Upright of a glazed cabinet door, 869 mm high and 18 mm thick in its frame. Datum: the door's outer edge and front face, at mid-height.

- One piece must serve at the hinge edge and at the meeting edge, on left and right doors.
- Pane: its edge 17.9 mm from the door's edge. A soft liner reaches 6 mm onto the glass and must be hidden from the front. The pane goes in from behind.
- A clamping strip lies on the rear face, with M4 screws 7 mm from the edge at heights ±100 and ±360. Its web passes forward 13.8 mm from the edge.
- Handle: M4 screws from behind, 7 mm from the edge, at ±15.
- Hinge pin: inside, 7.5 mm from the edge. A 3 mm release pin stands out to the rear, 38 mm below the door's top. It must move down 9 mm and stop there.
- A fully open door rests with its front face on the cabinet's post, 19.3 mm from the edge, with 1,360 N. Separate plates back that face at the hinge corners.
- Coated; 12,000 a year.

The stile needs a wide front, a closed outer edge and an open inner side for pins and glass, which makes it a channel. I fold it from 0.8 mm DC01 after laser cutting, weld it into the door frame and powder coat the frame.

The front is 24 mm wide and just covers the liner, which ends 23.9 mm from the edge. The rear flange is only 13 mm, so the clamping strip's web passes it and the pane can come in from behind. The short flange also lets a gooseneck punch in for the last fold.

Six 5 mm holes in the rear flange locate M4 weld nuts, as the sheet is too thin for a thread. At the hinge edge the two for the handle stay empty.

A slot 4 mm wide and 13 long lies 42 mm from each end. It lets the release pin travel 9 mm and then stops it. Slots and holes are mirrored about mid-height, so the piece fits all four positions. The sheet alone would not bear the open door's stop; it relies on the plates behind it.

CAD program (CadQuery, mm):

```python
"""Door stile. Channel that opens toward the pane; the origin is on the door's edge and face."""

import cadquery as cq

BOTH = (-1, 1)
SHEET = 0.8  # thickness of panels and frames
WELD_NUT_HOLE = 5
DOOR_H = 869
FRAME = 24
DOOR_T = 18
STILE_BACK = 13
GLAZING_SCREW_X, GLAZING_SCREW_Z = 7, (-360, -100, 100, 360)
HANDLE_SCREW_Z = (-15, 15)
PIVOT_IN = 7.5
PIN_OUT = 9
LEVER_D = 3
LEVER_DROP = 38
LEVER_SLOT = 4

# Section of a sheet with square corners; its inside radius is its thickness.
stile = (
    cq.Workplane("XY", origin=(0, 0, -DOOR_H / 2))
    .polyline(
        [
            (STILE_BACK, DOOR_T),
            (0, DOOR_T),
            (0, 0),
            (FRAME, 0),
            (FRAME, SHEET),
            (SHEET, SHEET),
            (SHEET, DOOR_T - SHEET),
            (STILE_BACK, DOOR_T - SHEET),
        ]
    )
    .close()
    .extrude(DOOR_H)
    .edges("|Z").edges(">>X[1]").fillet(SHEET)
    .edges("|Z").edges("<X").fillet(2 * SHEET)
)

# Holes through the wall at the door's back
back = cq.Workplane("XZ", origin=(0, DOOR_T, 0))
stile = (
    stile.copyWorkplane(back)
    .pushPoints([(GLAZING_SCREW_X, z) for z in GLAZING_SCREW_Z + HANDLE_SCREW_Z])
    .circle(WELD_NUT_HOLE / 2)
    .cutBlind(SHEET)
)

# One at each end, so that the piece fits either door; the stile's slot stops the lever when the pin is flush.
middle = DOOR_H / 2 - LEVER_DROP - (PIN_OUT + LEVER_D - LEVER_SLOT) / 2
stile = (
    stile.copyWorkplane(back)
    .pushPoints([(PIVOT_IN, s * middle) for s in BOTH])
    .slot2D(PIN_OUT + LEVER_SLOT, LEVER_SLOT, 90)
    .cutBlind(SHEET)
)

result = stile
```
